- Carries the next link of a robot arm on a pitch joint, held at both ends of that joint.
- The joint is a barrel 112 mm across and 128 mm long between its end faces. Its last 6.5 mm at the driven end are 106 mm across, its last 3.5 mm at the free end 58 mm. It swings ±90° inside the bracket.
- The link that holds the barrel starts 58 mm from the axis and is up to 112 mm across. With the arm straight it lies opposite the next link. Its two lips beside the barrel, 96 mm across their screw heads, reach to 47 mm from the axis.
- Driven end: a spigot 85 mm across and 2 mm long, with eight M4 threads and two 5 mm dowel holes on a 96 mm circle.
- Free end: a flange with an 85 mm spigot and four M4 clearance holes on a 96 mm circle, fitted from outside.
- The bracket must go over the joint sideways, then slide along the axis onto the driven spigot.
- The next link starts 66 mm from the axis, with eight M4 threads on a 96 mm circle. One of the two links also has a 78 mm spigot.
- Covers need M3 threads in both outer sides, 62 mm from the axis and ±46 mm across.
- Peak torque 200 N m, all through the driven end. Two a year.

A one-sided arm would leave the joint's bearing to take all the bending, so this is a fork: two 8 mm cheeks and an 8 mm web. It is milled from one block of 7075. The two 85 mm bores are cut last, in one pass, so they share an axis.

The cheeks stand 130.5 mm apart. That is 2.5 mm more than the joint, enough to clear the 2 mm spigot before the bracket slides onto it. The web begins 58 mm from the axis, 2 mm clear of the barrel.

Two 5 mm dowels take the torque: 200 / 0.096 = 2.1 kN each, or 106 MPa in shear. Eight counterbored M4 screws clamp the joint. The free cheek has four M4 threads.

The web has a 78 mm bore and eight countersunk holes, with the heads on the joint's side. Its corners have 5 mm root radii. Pockets 6 mm deep lighten the cheeks next to it, and the cover threads run into its ends.

CAD program (CadQuery, mm):

```python
"""Ring bracket."""

import cadquery as cq

LEAD = 0.5  # lead-in chamfer
PITCH = {3: 0.5}
CLEAR = {4: 4.5}
CAP_HEAD = {4: 7}
PILOT = 2  # length of a short spigot
CAP_T = 7  # rear cap of a pitch joint
CIRCLE_START = 22.5  # first hole of a circle of eight
CHEEK_GAP = PILOT + 0.5  # between rear cap and free cheek: room to slide a fork along the axis onto the output flange's spigot

D, LENGTH, FACE = 112, 110, 11
LINK_CIRCLE, SCREW, CHEEK_BORE, CHEEK_T = 96, 4, 85, 8
INSIDE = FACE + LENGTH + CAP_T + CHEEK_GAP  # between the cheeks of a bracket
PAD = D / 2 + 2
DOWEL = SCREW + 1
WEB_T, WEB_HOLE, WEB_CIRCLE, CHEEK_ROOT = 8, 78, 96, 5  # the web of a ring-cheek bracket
BRACKET_TOP = PAD + WEB_T
COVER_SCREW_X = 46
HALF = INSIDE / 2 + CHEEK_T
BOTH = (-1, 1)

# The outer faces of the cheeks: the driven one at +y.
DRIVEN = cq.Workplane("ZX", origin=(0, HALF, 0))
FREE = cq.Workplane("XZ", origin=(0, -HALF, 0))


def tapped(m, depth):
    """A blind thread, with the tap drill's run-out under it."""
    core, floor = m - PITCH[m], depth + 2 * PITCH[m]
    return (
        cq.Workplane("XZ")
        .polyline([(0, 0), (m / 2, 0), (m / 2, -depth), (core / 2, -depth), (core / 2, -floor), (0, -floor - 0.3 * core)])
        .close()
        .revolve(360, (0, 0, 0), (0, 1, 0))
        .val()
    )


def ring_cheeks():
    """Two ring cheeks about the y axis and the web that joins them; pockets lighten their outer faces.
    Their bores are bored in line: one takes the output flange's spigot, the other the support flange."""
    body = (
        cq.Workplane("XZ")
        .moveTo(-D / 2, 0)
        .threePointArc((0, -D / 2), (D / 2, 0))
        .lineTo(D / 2, BRACKET_TOP)
        .lineTo(-D / 2, BRACKET_TOP)
        .close()
        .extrude(HALF, both=True)
    )
    gap = (
        cq.Workplane("XY", origin=(0, 0, -D))
        .box(2 * D, INSIDE, D + PAD, centered=(True, True, False))
        .edges("|X and >Z")
        .fillet(CHEEK_ROOT)
    )
    bore = cq.Workplane("XZ").circle(CHEEK_BORE / 2).extrude(HALF + 1, both=True)
    body = (
        body.cut(gap)
        .cut(bore)
        .faces("<Y or >Y")
        .edges(cq.selectors.RadiusNthSelector(0))
        .chamfer(LEAD)
    )

    body = (
        body.copyWorkplane(DRIVEN)
        .polarArray(LINK_CIRCLE / 2, CIRCLE_START, 360, 8)
        .cboreHole(CLEAR[SCREW], CAP_HEAD[SCREW] + 0.5, SCREW + 0.5, CHEEK_T)
    )
    body = (
        body.copyWorkplane(DRIVEN)
        .pushPoints([(0, side * LINK_CIRCLE / 2) for side in BOTH])
        .hole(DOWEL, CHEEK_T)
    )
    body = (
        body.copyWorkplane(FREE)
        .polarArray(LINK_CIRCLE / 2, CIRCLE_START, 360, 4)
        .hole(SCREW, CHEEK_T)
    )

    edge, web, pocket_t = D / 2 - 2.5, PAD - 2, CHEEK_T - 2
    for side in BOTH:
        for y in (HALF, pocket_t - HALF):
            pocket = (
                cq.Workplane("XZ", origin=(0, y, 0))
                .polyline([(side * edge, 22), (side * edge, web), (side * 20, web)])
                .close()
                .extrude(pocket_t)
                .edges("|Y")
                .fillet(2.5)
            )
            body = body.cut(pocket)
    return body


COVER_SCREWS = [(side * COVER_SCREW_X, PAD + WEB_T / 2) for side in BOTH]


def make_ring_bracket():
    """The joint's axis is y, with its driven end at +y and y = 0 midway between the cheeks; the next link starts at z = 66."""
    body = (
        ring_cheeks()
        .copyWorkplane(cq.Workplane("XY", origin=(0, 0, BRACKET_TOP)))
        .pushPoints([(0, 0)])
        .hole(WEB_HOLE, WEB_T)
        .faces(">Z")
        .edges("%CIRCLE")
        .chamfer(LEAD)
    )
    under_web = cq.Workplane(cq.Plane(origin=(0, 0, PAD), xDir=(1, 0, 0), normal=(0, 0, -1)))
    body = (
        body.copyWorkplane(under_web)
        .polarArray(WEB_CIRCLE / 2, CIRCLE_START, 360, 8)
        .cskHole(CLEAR[4], 2.24 * 4, 90, WEB_T)
    )
    thread = tapped(3, 7)
    body = (
        body.copyWorkplane(DRIVEN)
        .pushPoints([(z, x) for x, z in COVER_SCREWS])
        .cutEach(lambda loc: thread.moved(loc), True)
    )
    return (
        body.copyWorkplane(FREE)
        .pushPoints(COVER_SCREWS)
        .cutEach(lambda loc: thread.moved(loc), True)
    )


result = make_ring_bracket()
```
